Where each arm leaves the drone's body, the gap round it has to be closed against spray and powder. The arm is a smooth 40 mm tube, held by clamps inside, so this part carries no load. The tube must still slide out lengthwise for repair.

The body is printed in PA12. Round each arm it has a 47.2 mm hole with a flat seat outside it, square to the tube. On two arms the seat is the wall itself. On four the wall crosses the hole at 17° from square, and the seat is the floor of a 54.2 mm recess, on one side only. Measured inward from the seat, the nearest clamp is 19 mm away. One design must serve all six places. That makes 360 a year.

A ring with a spigot and a shoulder suits all six places. It is turned from ABS tube, which bonds to the body with epoxy, both faces roughened, and needs no tooling at 360 a year. Solvent cement would not take on the PA12.

The 47 mm spigot is 14 mm long. At 17° the wall runs 47 x tan 17° = 14 mm along the hole from one side to the other, so a short spigot would miss part of it. At the tightest arm, 5 mm remain to the clamp. The 54 mm shoulder, 6 mm thick, rests on the seat and sets the depth.

The bore is 41 mm, so the tube never rubs on it. Sealing is left to an O-ring of 1.5 mm cord in a groove 42.5 mm across. The gap there is 1.25 mm, a squeeze of 17%, which still lets the tube slide. A 1 mm chamfer at the outer mouth leads the tube in.

The model, in FreeCAD:

```python
"""Arm collar. z runs outward along the tube from the spigot's inner end; the body's seat is at z = 14."""

import FreeCAD as App
import Part
from FreeCAD import Vector

EDGE = 0.5  # lead-in chamfers
COLLAR_D, COLLAR_L, COLLAR_BORE = 54, 20, 41
COLLAR_SPIGOT_D, COLLAR_SPIGOT_L, COLLAR_GLAND_D, COLLAR_GLAND_Z = 47, 14, 42.5, 15  # an O-ring, squeezed 17%, seals on the tube
GLAND_W = 2
COLLAR_SECTION = [
    (COLLAR_BORE, 0), (COLLAR_SPIGOT_D, 0, EDGE), (COLLAR_SPIGOT_D, COLLAR_SPIGOT_L), (COLLAR_D, COLLAR_SPIGOT_L), (COLLAR_D, COLLAR_L, 2), (COLLAR_BORE, COLLAR_L, 1),
    (COLLAR_BORE, COLLAR_GLAND_Z + GLAND_W / 2), (COLLAR_GLAND_D, COLLAR_GLAND_Z + GLAND_W / 2), (COLLAR_GLAND_D, COLLAR_GLAND_Z - GLAND_W / 2), (COLLAR_BORE, COLLAR_GLAND_Z - GLAND_W / 2)]


def chamfered(section):
    """The corners of a half section as (radius, place), with its chamfers cut."""
    corners = [Vector(p[0] / 2, p[1], 0) for p in section]
    points = []
    for k, (corner, entry) in enumerate(zip(corners, section)):
        neighbours = corners[k - 1], corners[(k + 1) % len(corners)]
        points += [corner + (n - corner).normalize() * entry[2] for n in neighbours] if len(entry) > 2 else [corner]
    return [(p.x, p.y) for p in points]


def half_section(section):
    points = [Vector(r, 0, s) for r, s in chamfered(section)]
    return Part.Face(Part.makePolygon(points + points[:1]))


half = half_section(COLLAR_SECTION)
collar = half.revolve(Vector(0, 0, 0), Vector(0, 0, 1), 360)

result = collar
Part.show(result)
```
